Datum: centre of the seam plane, z up.
- Hinged rain lid over a drone's battery; carries the satellite antenna. 60 a year.
- Closes on a flat rim of outer radius 143 mm. A 4 mm sponge cord at radius 126 stands 1.3 proud; a rain lip at radius 120 to 122 is 3 high.
- Battery, 91 × 200, reaches z = 12.5.
- Hinge: pin along y at x = −139, z = 0; leaf 40 × 9 × 2.8, M2 screws at x = −133.4, y = ±14. Opens 95°.
- Latch hook at +x, on a face leaning 37° inward, 1 mm outside the seam's edge: two M2.5 screws 8.5 up the slope, y = ±4.25. Pull 200 N.
- Antenna stem on the axis: foot 28 across, 1.5 thick, flat 12.5 from the axis toward +x; M12 thread, O-ring 19 × 1.5, 14 mm nut tightened from inside.
- The antenna's 3 mm lead and a stay cord need holding points.

The lid has to seal all round, take a latch's pull at one point and hold a mast at its crown. At 60 a year I print it in PA12 powder, standing on its flange, and paint the outside, so blocks, ribs and eyes cost no extra pieces.

The shell is 1.3 mm thick and 72 mm high, with sloping sides that shed rain. A 2 mm flange reaches in to radius 123: it covers the cord and clears the rain lip by 1 mm. Solid blocks behind hinge and hook take the heat-set inserts.

Four ribs, 9 mm deep with the roof, meet at a 32 mm boss under the antenna. The stem's foot lies in a recess with a flat, so it can't turn while the nut is tightened, and 4.5 mm of nylon remains between foot and nut. A 22 mm bore leaves room for the spanner.

The edge behind the hinge pin is cut back, or it would strike the rim before 95°. One eye is open, so that the lead snaps in; the other takes the cord.

The model, in FreeCAD:

```python
"""Dome."""

import math
import FreeCAD as App
import Part
from FreeCAD import Vector

INSERT_D, INSERT_L = {2: 3, 2.5: 3.5, 3: 4, 4: 5.6}, {2: 4, 2.5: 4, 3: 5, 4: 8}  # heat-set inserts, by screw size: their hole and length
KEY_PLAY = 0.1
SEAM_R = 143
HULL_LEAN = 37  # of the side at the seam, from upright
RIM_T = 2
RIB = 1.2
DOME_H, DOME_TOP_R, DOME_SHOULDER = 72, 82, 28
DOME_WALL, DOME_FLANGE_R, DOME_RIB_H = 1.3, 123, 9
DOME_BOSS_D, DOME_BOSS_H, DOME_SPANNER_D = 32, 6, 22
EYE_AT, EYE_BORE, EYE_T, EYE_GAP = (-78, 0, 49), 4, 3.2, 2.4  # the open eye that holds the antenna's lead
STAY_EYE_AT = (58, 58, 58)  # the cord that holds the open dome
HINGE_X, HINGE_OPEN = -139, 95
HINGE_L = 40
HINGE_W = 9
HINGE_T = 2.8
HINGE_HOLES = [(5.6, -14), (5.6, 14)]
LATCH_PAD, LATCH_BELOW_SEAM, LATCH_BOSS = 1, 10.7, 7
LATCH_W = 15
LATCH_REACH = 15
BAIL_D = 1.8
HOOK_X = LATCH_REACH - BAIL_D
CATCH_L = 9.5
CATCH_HOLES = [(HOOK_X + 6, -4.25), (HOOK_X + 6, 4.25)]
STEM_FOOT_D, STEM_FOOT_T, STEM_FLAT = 28, 1.5, 12.5  # the flat on its foot clocks the stem
STEM_THREAD = 12
STEM_RING_BORE, RING_CORD, RING_GROOVE = 19, 1.5, (2.1, 1.15)  # O-rings


def along(angle):
    return Vector(math.cos(math.radians(angle)), 0, math.sin(math.radians(angle)))


LATCH_FACE = App.Placement(
    Vector(SEAM_R, 0, 0) + along(HULL_LEAN) * LATCH_PAD - along(HULL_LEAN + 90) * LATCH_BELOW_SEAM,
    App.Rotation(along(HULL_LEAN + 90), Vector(0, -1, 0), along(HULL_LEAN), "ZXY"))  # from the middle of the seam
FLIP = App.Rotation(Vector(1, 0, 0), 180)


def below(plane):
    """A block that fills all the room below the plane."""
    size = 2 * SEAM_R
    block = Part.makeBox(2 * size, 2 * size, size, Vector(-size, -size, -size))
    return block.transformed(plane.toMatrix())


def insert_holes(size, places, plane, past=1.5):
    """The holes of heat-set inserts, as a solid to take away; they run down from the plane."""
    holes = [Part.makeCylinder(INSERT_D[size] / 2, INSERT_L[size] + past, Vector(x, y, 0), Vector(0, 0, -1))
             for x, y in places]
    return Part.makeCompound(holes).transformed(plane.toMatrix())


def ring_groove(bore, z):
    """The groove for an O-ring of that bore, down from z."""
    base = Vector(0, 0, z - RING_GROOVE[1])
    outer = Part.makeCylinder((bore + RING_CORD + RING_GROOVE[0]) / 2, RING_GROOVE[1], base)
    inner = Part.makeCylinder((bore + RING_CORD - RING_GROOVE[0]) / 2, RING_GROOVE[1], base)
    return outer.cut(inner)


def eye(long, gap=0):
    """An eye at the origin, on a post so long that runs along y; a lead snaps in through the gap."""
    z = -EYE_T / 2
    start, end = Vector(EYE_BORE, 0, z), Vector(-EYE_BORE, 0, z)
    post = Part.makePolygon([start, Vector(EYE_BORE, long, z), Vector(-EYE_BORE, long, z), end])
    arc = Part.Arc(end, Vector(0, -EYE_BORE, z), start).toShape()
    part = Part.Face(Part.Wire(post.Edges + [arc])).extrude(Vector(0, 0, EYE_T))
    part = part.cut(Part.makeCylinder(EYE_BORE / 2, EYE_T, Vector(0, 0, z)))
    if gap:
        part = part.cut(Part.makeBox(2 * EYE_BORE, gap, EYE_T, Vector(0, -gap / 2, z)))
    return part


def dome_body(inset=0):
    """The dome as a solid, less a skin of that thickness."""
    lean = math.atan2(SEAM_R - DOME_TOP_R, DOME_H)
    foot = SEAM_R - inset / math.cos(lean)
    height = DOME_H - inset
    body = Part.makeCone(foot, foot - height * math.tan(lean), height)
    shoulder = [e for e in body.Edges if e.BoundBox.ZMin > height / 2]
    return body.makeFillet(DOME_SHOULDER - inset, shoulder)


foot = DOME_H - STEM_FOOT_T
hollow = dome_body(DOME_WALL).cut(below(App.Placement(Vector(0, 0, RIM_T), App.Rotation())))
dome = dome_body().cut(hollow)
dome = dome.cut(Part.makeCylinder(DOME_FLANGE_R, 2 * RIM_T + 1, Vector(0, 0, -RIM_T - 0.5)))

# ribs, the antenna's boss, the two eyes and the hinge's block
boss = Part.makeCylinder(DOME_BOSS_D / 2, DOME_RIB_H, Vector(0, 0, DOME_H - DOME_RIB_H))
rib = Part.makeBox(2 * SEAM_R, RIB, DOME_RIB_H, Vector(-SEAM_R, -RIB / 2, DOME_H - DOME_RIB_H))
ribs = [rib.rotated(Vector(0, 0, 0), Vector(0, 0, 1), angle) for angle in (45, 135)]
inside = boss.multiFuse(ribs)
inside = inside.cut(Part.makeCylinder(DOME_SPANNER_D / 2, DOME_RIB_H, Vector(0, 0, DOME_H - DOME_BOSS_H - DOME_RIB_H)))
upright = App.Rotation(Vector(0, 1, 0), Vector(0, 0, 1), Vector(1, 0, 0), "ZXY")
eyes = [eye(DOME_H, gap).transformed(App.Placement(Vector(*at), upright).toMatrix())
        for at, gap in ((EYE_AT, EYE_GAP), (STAY_EYE_AT, 0))]
hinge_block = Part.makeBox(HINGE_W + 5, HINGE_L + 4, HINGE_T + INSERT_L[2] + 2,
                           Vector(HINGE_X - 2.5, -(HINGE_L + 4) / 2, 1))
inside = inside.multiFuse(eyes + [hinge_block]).common(dome_body(DOME_WALL / 2))
dome = dome.fuse(inside).removeSplitter()

# pad of the catch plate
pad = Part.makeBox(2 * CATCH_L, LATCH_W + 2, LATCH_BOSS,
                   Vector(HOOK_X + 1.5 - CATCH_L, -(LATCH_W + 2) / 2, -LATCH_BOSS))
pad = pad.makeFillet(3, [e for e in pad.Edges if e.BoundBox.ZLength > LATCH_BOSS / 2])
dome = dome.fuse(pad.transformed(LATCH_FACE.toMatrix())).removeSplitter()
dome = dome.cut(below(App.Placement()))

# the edge behind the hinge's pin is cut back, so that it clears the rim when the dome stands open
dome = dome.cut(below(App.Placement(Vector(HINGE_X + 0.2, 0, 0),
                                    App.Rotation(Vector(0, 0, 1), along(90 - HINGE_OPEN - 1)))))
dome = dome.cut(Part.makeBox(3 * HINGE_W, HINGE_L + 0.6, HINGE_T,
                             Vector(HINGE_X + 0.2 - 2 * HINGE_W, -(HINGE_L + 0.6) / 2, 0)))

dome = dome.cut(Part.makeCylinder(STEM_THREAD / 2 + 0.2, DOME_H + 1))
stem_foot = Part.makeCylinder(STEM_FOOT_D / 2 + 0.2, STEM_FOOT_T, Vector(0, 0, foot))
stem_foot = stem_foot.cut(Part.makeBox(STEM_FOOT_D, STEM_FOOT_D, STEM_FOOT_T,
                                       Vector(STEM_FLAT + KEY_PLAY, -STEM_FOOT_D / 2, foot)))
dome = dome.cut(stem_foot)
dome = dome.cut(ring_groove(STEM_RING_BORE, foot))
dome = dome.cut(insert_holes(2, HINGE_HOLES, App.Placement(Vector(HINGE_X, 0, HINGE_T), FLIP), 0.5))
dome = dome.cut(insert_holes(2.5, CATCH_HOLES, LATCH_FACE))

result = dome.removeSplitter()
Part.show(result)
```
